With this lever an operator engages the power take-off of a small crawler, 200 of which are built each year. Datum: the centre of the M12 hole in the selector's flat top.
- The selector's top is 22 mm across. It rocks 10° each way about a fore-and-aft axis 55 mm below the datum.
- The lever must come up through a desk slot centred 31 mm ahead of the datum and 71 mm above it. The slot is 14 mm fore and aft and 116 mm across.
- The grip should reach at least 90 mm above the desk and feel different from the ball knobs beside it.
- It must survive 300 N at its top, across or fore and aft.
- Used outdoors with gloves.

The slot is 31 mm ahead of the selector, so the lever needs an offset. A strip with one right-angle bend gives it: the foot bolts flat on the selector through a 13.5 mm hole, and the blade rises through the slot. It is laser-cut and folded, and its flat grip can't be mistaken for a ball knob.

The blade is 34 mm wide across the machine, its strong direction for shifting. A fore-and-aft knock bends it the weak way: 300 N x 174 mm = 52 N m on 34 x 6 mm makes 256 MPa. A shove across twists the foot about as hard. S235 would take a set, so I use S355.

At 6 mm thick it has 4 mm to each side in the slot. It rises 180 mm above the selector, 109 mm above the desk. The bend has an 8 mm inside radius, and the top corners are rounded to 14 mm for the hand.

CAD program (CadQuery, mm):

```python
"""Take off lever."""

import cadquery as cq

CLEAR = {3: 3.2, 4: 4.5, 5: 5.5, 6: 6.6, 8: 9, 10: 11, 12: 13.5, 16: 16.5}
SELECTOR_Z = 615
SELECTOR_H = 55
PTO_LEVER = (515, -14)
PTO_BLADE_X = 484
PTO_LEVER_TOP = 850
PTO_LEVER_T = 6

LEVER_Z = SELECTOR_Z + SELECTOR_H

blade, top = PTO_BLADE_X - PTO_LEVER[0] - PTO_LEVER_T / 2, PTO_LEVER_TOP - LEVER_Z
radius = PTO_LEVER_T + 2  # inside of the bend
outer = radius + PTO_LEVER_T

lever = (
    cq.Workplane("XZ")
    .moveTo(blade, top)
    .lineTo(blade, outer)
    .tangentArcPoint((outer, -outer), relative=True)
    .lineTo(18, 0)
    .lineTo(18, PTO_LEVER_T)
    .lineTo(blade + outer, PTO_LEVER_T)
    .tangentArcPoint((-radius, radius), relative=True)
    .lineTo(blade + PTO_LEVER_T, top)
    .close()
    .extrude(17, both=True)
)
lever = lever.edges("|X").edges(">Z").fillet(14)
lever = lever.cut(cq.Workplane("XY").circle(CLEAR[12] / 2).extrude(PTO_LEVER_T))

result = lever
```
